Inside an aircraft's wing, a 15 mm plywood rib holds the boom that carries rotors and tail. The wood alone is too weak behind the rear spar. This part reinforces it, one on each face.

- Datum: the wing's trailing edge, on the chord plane; x runs aft.
- The rib reaches from x -318 to -18. It is 53 mm deep at x -260, necks down to 27 mm where it passes the rear spar at x -150, and is 14 mm deep at the rear bolt, x -45.
- The boom's bolts pass upright through the wood, at x -305 and -45.
- A joining sleeve 42 mm across passes at x -260, 8 mm up.
- Two cables, 4 and 2.5 mm, pass at x -160, 10 mm up, through an 8 mm hole in the wood.
- An electrical plug 72 mm long is bonded to the inboard one, centred at x -201.
- Worst load: 740 N up or down at the rear bolt.
- 400 a year.

The rear bolt pulls 105 mm behind the spar, so the neck sees 740 x 105 = 77,700 N mm. I check the two cheeks as if the wood gave no help. At 1 mm each and 27 mm deep they have 2 x 27² / 6 = 243 mm³, and carry 320 MPa. That rules out 6061, which yields at 240 to 275. 7075-T6 yields at about 500, so 1 mm of it will do.

Each cheek covers the rib's whole face. The bond is then as large as it can be, and the metal also bridges the wood that the upright bolt holes weaken. The bolts run inside the core, so the cheek needs no holes for them.

The sleeve passes through a 42.2 mm hole. For the cables I cut 11 mm, wider than the wood's 8 mm, so that they lie on wood and can't chafe on a metal edge.

The sheet is flat and laser-cut, and one outline serves both faces and both wings. Anodising prepares it for bonding.

CAD program (build123d, mm):

```python
"""Rib cheek."""

import math
from collections import namedtuple
from functools import cache
from build123d import *

HANDS = (-1, 1)
BOND = 0.15  # epoxy bond line
SEAM = 0.08  # each skin stops this far short of its parting
WING_Z = 450  # height of the chord plane
ROOT_Y = 240
EDGE = 0.8  # half thickness of a trailing edge
Panel = namedtuple("Panel", "root tip root_chord tip_chord thick camber flap tabs horn servo_x throw skin")
WING = Panel(ROOT_Y, 1790, 408, 300, 0.145, 0.025, (1386, 1786), (1412, 1585, 1758), 1443, -172, 20, 0.8)
WING_TE = 1290
PLUG = 12  # how far a tip or root fairing reaches into its skins
SPAR_AT = (0.15, 0.60)
SPAR_R = 2.4
SPAR_FLANGE = 14
ROOT_RIB_T, BOOM_CORE_T, CHEEK_T, RIB_NECK = 9, 15, 1, 27
BOOM_RIB_T = BOOM_CORE_T + 2 * CHEEK_T
JOINER_X = 1030
JOINER_Z = 458
SLEEVE = (42, 40.2)
SERVO_LANE = (1130, 460)  # x and z of the outer wing's lead in the boom rib
BOOM_Y = 724
Y = Vector(0, 1, 0)
CUT = Mode.SUBTRACT


def steps(a, b, count):
    return [a + (b - a) * k / count for k in range(count + 1)]


def pierce(d, *places):
    with Locations(*places):
        Circle(d / 2, mode=CUT)


def closed(*edges):
    return Wire([*edges, Edge.make_line(edges[-1] @ 1, edges[0] @ 0)])


def spline(points):
    return Edge.make_spline(points, parameters=[float(k) for k in range(len(points))])


def sunk(surface, s, t, depth, axis):
    """The point that lies depth beneath surface(s, t), in the section at s."""
    inward = axis.cross(surface(s, t + 1e-4) - surface(s, t - 1e-4)).normalized()
    growth = (surface(s + 0.5, t) - surface(s - 0.5, t)).dot(inward)
    return surface(s, t) + inward * depth * math.hypot(1, growth)


def thickness(t):
    """Half the NACA four-digit thickness, for a thickness of 1, at t * t of the chord."""
    u = t * t
    return 5 * (0.2969 * t - 0.126 * u - 0.3516 * u ** 2 + 0.2843 * u ** 3 - 0.1036 * u ** 4)


def chord(panel, y):
    return panel.root_chord + (panel.tip_chord - panel.root_chord) * (y - panel.root) / (panel.tip - panel.root)


def foil_point(panel, side, y, t):
    c, u = chord(panel, y), t * t
    return Vector(c * (u - 1), y, c * (4 * panel.camber * u * (1 - u) + side * panel.thick * thickness(t)) + side * EDGE * u)


def flank(panel, side, y, depth, t):
    return sunk(lambda s, u: foil_point(panel, side, s, u), y, t, depth, Y * side)


def flank_at(panel, side, y, depth, x):
    """Where a flank, depth beneath the skin, passes x: its parameter."""
    t = math.sqrt(1 + x / chord(panel, y))
    for _ in range(4):
        t += (x - flank(panel, side, y, depth, t).X) / (2 * t * chord(panel, y))
    return t


def flank_z(panel, side, y, depth, x):
    return flank(panel, side, y, depth, flank_at(panel, side, y, depth, x)).Z


def rib_outline(panel, y, depth, front=None, back=-12):
    """A rib's face at y, in the panel's frame: from the nose, or from front, to back."""
    start = lambda side: 0 if front is None else flank_at(panel, side, y, depth, front)
    lower, upper = ([flank(panel, side, y, depth, t) for t in steps(start(side), flank_at(panel, side, y, depth, back), 16)]
                    for side in HANDS)
    if front is None:
        return closed(spline(lower[:0:-1] + upper))
    return closed(spline(lower[::-1]), Edge.make_line(lower[0], upper[0]), spline(upper))


def rib_face(panel, y, front=None, back=-12):
    """The same laid flat, as it is cut."""
    return Plane.XZ.offset(-y).to_local_coords(Face(rib_outline(panel, y, panel.skin + BOND, front, back)))


SPAR_Y = (ROOT_Y + ROOT_RIB_T + SEAM, WING.tip - PLUG - 1)


def web_x(k, y):
    """The face of a spar's web that looks into the wing box."""
    return (SPAR_AT[k] - 1) * chord(WING, y)


def spar_flange(k, side, y):
    """A flange's outer face, which lies along the skin: its z at the web, and its slope."""
    way, z = 2 * k - 1, lambda at, dx: flank_z(WING, side, at, WING.skin + BOND, web_x(k, at) + dx)
    middle = sum(SPAR_Y) / 2
    slope = (z(middle, way * SPAR_FLANGE) - z(middle, way * SPAR_R)) / (way * (SPAR_FLANGE - SPAR_R))
    return side * min(side * (z(y, way * dx) - slope * way * dx) for dx in (SPAR_R, SPAR_FLANGE)), slope


def rib_neck(play):
    """Where the boom rib passes through the rear spar's web: its limits in y and in z."""
    z = round(sum(spar_flange(1, side, BOOM_Y)[0] for side in HANDS) / 2, 1)
    return [[middle + hand * (size / 2 + play) for hand in HANDS] for middle, size in ((BOOM_Y, BOOM_RIB_T), (z, RIB_NECK))]


BOOM_RIB_Y = BOOM_Y - BOOM_RIB_T / 2


@cache
def boom_rib_face():
    """One beam for both boom bolts, from the front spar through the rear spar."""
    y, web = BOOM_RIB_Y + BOOM_RIB_T, web_x(1, BOOM_Y)
    with BuildSketch(mode=Mode.PRIVATE) as beam:
        add(rib_face(WING, y, web_x(0, y) + 0.05, -18))
        for side, z in zip(HANDS, rib_neck(0)[1]):
            Polygon(*[(web - 32, z + side * 15), (web - 2, z), (0, z), (0, z + side * 15)][::side], align=None, mode=CUT)
        pierce(SLEEVE[0] + 0.2, (JOINER_X - WING_TE, JOINER_Z - WING_Z))
        pierce(8, (SERVO_LANE[0] - WING_TE, SERVO_LANE[1] - WING_Z))
    return beam.sketch.face()


@cache
def make_rib_cheek():
    """Bonded on each face of the boom rib: it carries the rear bolt's load past the hole and the neck."""
    with BuildPart() as cheek:
        with BuildSketch():
            add(boom_rib_face())
            pierce(11, (SERVO_LANE[0] - WING_TE, SERVO_LANE[1] - WING_Z))  # wider than the plywood's, so that the leads can't chafe on it
        extrude(amount=CHEEK_T)
    return cheek.part


result = make_rib_cheek()
```
